- The slide of a sampler's probe lift: 100 mm of travel on an upright ⌀8 rod. Datum: rod axis; z = 0 is the middle of the fork it carries.
- Two dry plain bushes, 8 × 10 × 10 mm, are pressed in.
- The drive belt's back runs at x = −9.25, y 11 to 17, pulling up to 40 N.
- On that same plane it carries:
  - the fork, with M3 screws at (y, z) = (−8, 4.5) and (7.5, −4.5), and 3 mm dowels at (−8, −4.5) and (7.5, 4.5);
  - a belt clamp, M3 at y 7.5, z −21.1 and −13.1;
  - a sensor flag, M3 at y −8, z 14.4 and 23.4.
- The arm's weight, about 2 N, hangs 42 mm from the rod.
- A ⌀4.1 pad, its spring and an M5 set screw press on the rod from +y at z 17.4.
- Room: x to 13, y −18 to 20; only to y 17.8 at x −11.8 to −4.2, where the slide passes a screw head on the wall behind.
- 80 a year; acid vapour.

Three things bolt to the plane of the belt's back, so I make that plane one flat face of a plain block, milled from 6061-T6 and anodised.

The block is 76 mm long with a bush at each end, 66 mm between their centres. The belt pulls 17 mm from the rod, so 40 N loads each bush with 40 × 17/66 = 10 N. With friction of 0.18 a slide jams when the lever exceeds 66/(2 × 0.18) = 183 mm; both levers are far below that.

A 10 mm bore runs right through, so both bushes share one cut. The section is 18.25 × 29 mm, with 4 mm of wall beside the bore. The M3 threads are 8.5 mm deep and pass in front of and behind the bore, with 1 mm of metal left at the closest.

From the back a 4.2 mm hole guides the pad to the rod, and its first 5 mm are threaded M5, so the screw sits flush.

The model, in build123d:

```python
"""Carriage. The rod's axis stands at x = 25, y = 34; z = 0 is the block's lower end, 38.6 below the fork's middle.

The heights among the constants are the sampler's, in which that end lies at 384.
"""

import math
from build123d import *

def pitch_radius(teeth, pitch):
    return teeth * pitch / (2 * math.pi)


LEAD, BREAK = 0.5, 0.3  # lead-in chamfer of seats, spigots and shaft ends; of small holes and edges
PITCH = {3: 0.5, 4: 0.7, 5: 0.8}
RUN_OUT = 3  # pitches drilled beyond a blind thread
REAM_STOCK, REAM_RUN_OUT = 0.2, 0.6
SLIP = 0.03
GT2 = {"pitch": 2, "inside": 0.25, "back": 0.38, "groove": 1.2, "depth": 0.75, "width": 6}
ROD_AT = (25, 34)
BELT_AT = (9, 48)
LIFT_TEETH = 20
LIFT_RADIUS = pitch_radius(LIFT_TEETH, GT2["pitch"])
CARRIAGE_X, CARRIAGE_Y = (BELT_AT[0] + LIFT_RADIUS + GT2["back"], 34), (22, 51)
CARRIAGE_Z, CARRIAGE_LENGTH, SLIDE_BUSH = 384, 76, (10, 10)
CARRIAGE_SCREW_Y, CARRIAGE_THREAD = (26, 41.5), 8.5
LIFT_FLAG_SCREW_Z = (437, 446)
DRAG_Z = 440
DRAG_THREAD = 5
SLEEVE_Z = 416
SLEEVE_COLLAR_LENGTH = 13
FORK_LIP = 2
FORK_PLAY = 0.2
FORK_Z, FORK_HEIGHT = SLEEVE_Z - FORK_LIP, SLEEVE_COLLAR_LENGTH + FORK_PLAY + 2 * FORK_LIP
FORK_STAGGER, FORK_DOWEL, FORK_DOWEL_DEPTH = 4.5, 3, 5  # screws on one diagonal, dowels on the other
FORK_SCREWS, FORK_DOWELS = ([(y, FORK_Z + FORK_HEIGHT / 2 + k * way * FORK_STAGGER) for y, k in zip(CARRIAGE_SCREW_Y, (1, -1))] for way in (1, -1))
CLAMP_Z = 398
CLAMP_HEIGHT = 15
CLAMP_SCREWS = [(CARRIAGE_SCREW_Y[1], CLAMP_Z + CLAMP_HEIGHT / 2 + z) for z in (-4, 4)]
CARRIAGE_SCREWS = FORK_SCREWS + CLAMP_SCREWS + [(CARRIAGE_SCREW_Y[0], z) for z in LIFT_FLAG_SCREW_Z]
DOWN = (Align.CENTER, Align.CENTER, Align.MAX)
X, Y, Z = Vector(1, 0, 0), Vector(0, 1, 0), Vector(0, 0, 1)


def at(point, way=Z, across=None):
    """A place whose z axis points along way."""
    return Location(Plane(point, across or (X if abs(way.X) < 0.9 else Y), way))


def bore(diameter, depth, lead=0):
    """A hole from the current places down, with a lead-in."""
    Cylinder(diameter / 2, depth, align=DOWN, mode=Mode.SUBTRACT)
    if lead:
        Cone(diameter / 2, diameter / 2 + lead, lead, align=DOWN, mode=Mode.SUBTRACT)


def tapped(size, depth):
    """A blind thread and its drilled run-out."""
    bore(size, depth)
    bore(size - PITCH[size], depth + RUN_OUT * PITCH[size])


def reamed(diameter, depth, lead):
    """A blind seat; the drill runs on a little beyond the reamer."""
    bore(diameter, depth, lead)
    bore(round(diameter - REAM_STOCK, 1), depth + REAM_RUN_OUT)


(left, right), (front, back) = CARRIAGE_X, CARRIAGE_Y
with BuildPart() as carriage:
    with Locations((left, front, 0)):
        Box(right - left, back - front, CARRIAGE_LENGTH, align=Align.MIN)
    with Locations((*ROD_AT, CARRIAGE_LENGTH), at((*ROD_AT, 0), -Z)):
        bore(SLIDE_BUSH[0], CARRIAGE_LENGTH, LEAD)
    with Locations([at((left, y, z - CARRIAGE_Z), -X) for y, z in CARRIAGE_SCREWS]):
        tapped(3, CARRIAGE_THREAD)
    with Locations([at((left, y, z - CARRIAGE_Z), -X) for y, z in FORK_DOWELS]):
        reamed(FORK_DOWEL + SLIP, FORK_DOWEL_DEPTH, BREAK)
    with Locations(at((ROD_AT[0], back, DRAG_Z - CARRIAGE_Z), Y)):
        bore(5, DRAG_THREAD)
        bore(5 - PITCH[5], back - ROD_AT[1])

result = carriage.part
```
